Each cylinder of a small hydraulic grapple hangs by its upper eye between two fixed ears. Design the pin.

- Ears: stainless, 1.5 mm thick, 4.4 mm apart, with reamed 3 mm holes. They are welded, so allow a few tenths for their spread.
- Eye: stainless, 4 mm wide, with a reamed 3 mm hole chamfered 0.3 mm at both ends.
- Load: up to 201 N across the pin, thousands of times, while the cylinder rocks through about 5°.
- Grease is applied at assembly and seldom afterwards.
- A bench mechanic must be able to take the pin out with hand tools and use it again.
- 1,000 a year.

Stainless ears and a stainless eye would tend to gall on a stainless pin, above all with little grease. Phosphor bronze avoids that and is strong enough. In double shear, 201 N on a 2.95 mm shank gives 15 MPa; on the 3.4 mm of eye between its chamfers the bearing pressure is 20 MPa. Bending is the greatest stress: half the load, 2.1 mm from the middle of an ear to the middle of half that 3.4 mm, makes 211 N mm, or 84 MPa. Drawn phosphor bronze yields at 300 MPa or more.

The pin is turned complete in one holding. The shank is 0.05 mm under the reamed holes, so it runs freely. A head 5 mm across and 1 mm thick stops it at one side. At the other, a groove of 1.9 mm root takes a standard E-clip, which pushes on and off from the side.

Head and groove are 7.8 mm apart. The ears measure 7.4 mm over their outer faces, so 0.4 mm is left for weld spread. A 0.3 mm chamfer starts the pin in its holes. The head is painted and the shank masked.

CAD program (OpenSCAD, mm):

```openscad
// Eye pin.

$fn = 96;

PLAY = 0.2;  // on each side of the eye, between the ears
RUN = 0.05;  // off a shaft that runs in a reamed hole
EDGE = 0.3;  // lead-in chamfers
PIN = 3;
PIN_HEAD = 5;
PIN_TAIL = 0.9;
PIN_PLAY = 0.4;  // between a welded fork and its pin's clip
CLIP_ROOT = 1.9;
CLIP_GROOVE = 0.55;
EAR_T = 1.5;
CAP_EYE_W = 4;
HEAD_EAR_Y = CAP_EYE_W / 2 + PLAY;
EYE_GRIP = 2 * (HEAD_EAR_Y + EAR_T) + PIN_PLAY;
THIN_HEAD_T = 1;

function groove(outer, root, start, width) = [
    [outer / 2, start],
    [root / 2, start],
    [root / 2, start + width],
    [outer / 2, start + width]
];

// A pin's end with the groove for its E-clip.
function clip_end(grip) =
    let (r = (PIN - RUN) / 2, end = grip + CLIP_GROOVE + PIN_TAIL)
    concat(
        groove(2 * r, CLIP_ROOT, grip, CLIP_GROOVE),
        [[r, end - EDGE], [r - EDGE, end], [0, end]]
    );

// A headed pin; z = 0 under the head.
module clip_pin(grip, head) {
    rotate_extrude()
        polygon(concat(
            [
                [0, -head],
                [PIN_HEAD / 2 - EDGE, -head],
                [PIN_HEAD / 2, EDGE - head],
                [PIN_HEAD / 2, 0],
                [(PIN - RUN) / 2, 0]
            ],
            clip_end(grip)
        ));
}

clip_pin(EYE_GRIP, THIN_HEAD_T);
```
